A stepper motor on the moving gantry of a laser cutter drives the head by a toothed belt. It needs a mount on the gantry's right carriage.

Datum: x from the motor's axis, y back from its mounting face, z up from the carriage's top.

- Motor: 42 mm square, 0.29 kg, axis level at z 24, shaft pointing back. 22 mm spigot; M3 threads on a 31 mm square.
- Pulley: its hub begins at y 4; the belt's middle is at y 17.
- Carriage: M4 threads at x ±15, y 13; rear edge at y 20.
- Belt pull: 42 N to the left at the motor's stall, besides the tension it is set with.
- Room: the gantry beam ends at x -23, and a cabinet wall stands at x 30.
- The gantry moves at up to 400 mm/s.
- 400 a year.

The motor's face stands upright and the carriage lies flat, so an angle folded from one blank does the job. It is 2 mm DC01, laser-cut and powder-coated. The 2 mm leaves another 2 mm to the pulley's hub.

The upright is 42 mm wide and 45 mm high, level with the motor's top and sides. The belt pulls along that width, so the plate is loaded edge-on, where it is stiff. The foot runs 20 mm back, to the carriage's edge. Its two screws are 30 mm apart, and the belt's pull loads one of them with 42 N x 24 mm / 30 mm = 34 N. They sit only 4 mm from the belt's plane, so the pull hardly twists the foot.

A 22.3 mm hole centres the motor by its spigot, and four 3.4 mm holes take its screws. The lower two begin 2.8 mm from the bend, so all four are drilled in a jig after folding, which would otherwise distort them.

The part in build123d (millimetres):

```python
"""X motor bracket. Here y counts from the axis of the head's lens, so the motor's mounting face lies at y 43."""

from build123d import *

SHEET = 1.2
PLATE = 2
CLEAR = {3: 3.4, 4: 4.5, 5: 5.5, 6: 6.6, 8: 9}
BEAM_Z = 927.5
PORT_Z = 24.5
HEAD_Z = BEAM_Z - PORT_Z
BLOCK_TOP = 13
GANTRY_SECTION = (20, 35)
GANTRY_TOP = HEAD_Z - PLATE - BLOCK_TOP
GANTRY_LOW = GANTRY_TOP - GANTRY_SECTION[1]
CARRIAGE_Y = (20, 63)
X_BELT_Z = 877
X_MOTOR_X = 835
X_MOTOR_Y = 43
X_BRACKET_SCREWS = [(X_MOTOR_X - 15, 56), (X_MOTOR_X + 15, 56)]
NEMA17 = dict(size=42, length=40, holes=31, spigot=22, shaft=5, reach=24)
CUT = Mode.SUBTRACT


def pair(span, mid=0):
    return [mid - span / 2, mid + span / 2]


def grid(us, vs):
    return [(u, v) for u in us for v in vs]


def square(span, mid=(0, 0)):
    return grid(pair(span, mid[0]), pair(span, mid[1]))


def outline(points):
    """A polygon; a third number rounds that corner."""
    turning = sum(a[0] * b[1] - b[0] * a[1] for a, b in zip(points, [*points[1:], points[0]]))
    with BuildSketch() as sketch:
        Polygon(*[p[:2] for p in (points if turning > 0 else points[::-1])], align=None)
        for u, v, radius in (p for p in points if len(p) == 3):
            fillet(sketch.vertices().sort_by_distance((u, v, 0))[0], radius)
    return sketch.sketch


def circles(points, d):
    with BuildSketch() as sketch:
        with Locations(*points):
            Circle(d / 2)
    return sketch.sketch


def shifted(points, distance):
    """The line through the points, moved to its left."""
    ways = [(Vector(b[:2]) - Vector(a[:2])).normalized() for a, b in zip(points, points[1:])]
    moved = []
    for p, a, b in zip(points, [ways[0], *ways], [*ways, ways[-1]]):
        mitre = (a + b) * (distance / (1 + a.dot(b)))
        moved.append((p[0] - mitre.Y, p[1] + mitre.X))
    return moved


def folded(points, thick=SHEET):
    """The section of a bent sheet that lies to the left of the points. The inside radius is one thickness, or a point's third number."""
    other = shifted(points, thick)
    near, far = [points[0]], [other[0]]
    for a, p, b, q in zip(points, points[1:], points[2:], other[1:]):
        radius = p[2] if len(p) == 3 else thick
        left = (p[0] - a[0]) * (b[1] - p[1]) > (p[1] - a[1]) * (b[0] - p[0])
        near.append((*p[:2], radius + thick * left))
        far.append((*q, radius + thick * (not left)))
    return outline([*near, points[-1], other[-1], *far[::-1]])


def pad(axis, sketch, start, end, mode=Mode.ADD):
    """Extrudes a sketch between two stations of an axis. The sketch is in y, z for "x"; x, z for "y"; x, y for "z"."""
    plane, way = {"x": (Plane.YZ, Vector(1, 0, 0)), "y": (Plane.XZ, Vector(0, 1, 0)), "z": (Plane.XY, Vector(0, 0, 1))}[axis]
    extrude(Pos(way * min(start, end)) * (plane * sketch), abs(end - start), dir=way, mode=mode)


def pocket(axis, sketch, start, end):
    pad(axis, sketch, start, end, CUT)


def drill(axis, points, d, start, end):
    pocket(axis, circles(points, d), start, end)


def motor_holes(axis, frame, mid, start, end):
    """NEMA mount: the spigot's hole and four for the screws."""
    drill(axis, [mid], frame["spigot"] + 0.3, start, end)
    drill(axis, square(frame["holes"], mid), CLEAR[3 if frame is NEMA17 else 4], start, end)


with BuildPart() as part:
    pad("x", folded([(X_MOTOR_Y, X_BELT_Z - GANTRY_LOW + NEMA17["size"] / 2), (X_MOTOR_Y, 0), (CARRIAGE_Y[1], 0)], PLATE), *pair(NEMA17["size"]))
    motor_holes("y", NEMA17, (0, X_BELT_Z - GANTRY_LOW), X_MOTOR_Y, X_MOTOR_Y + PLATE)
    drill("z", [(x - X_MOTOR_X, y) for x, y in X_BRACKET_SCREWS], CLEAR[4], 0, PLATE)

result = part.part
```
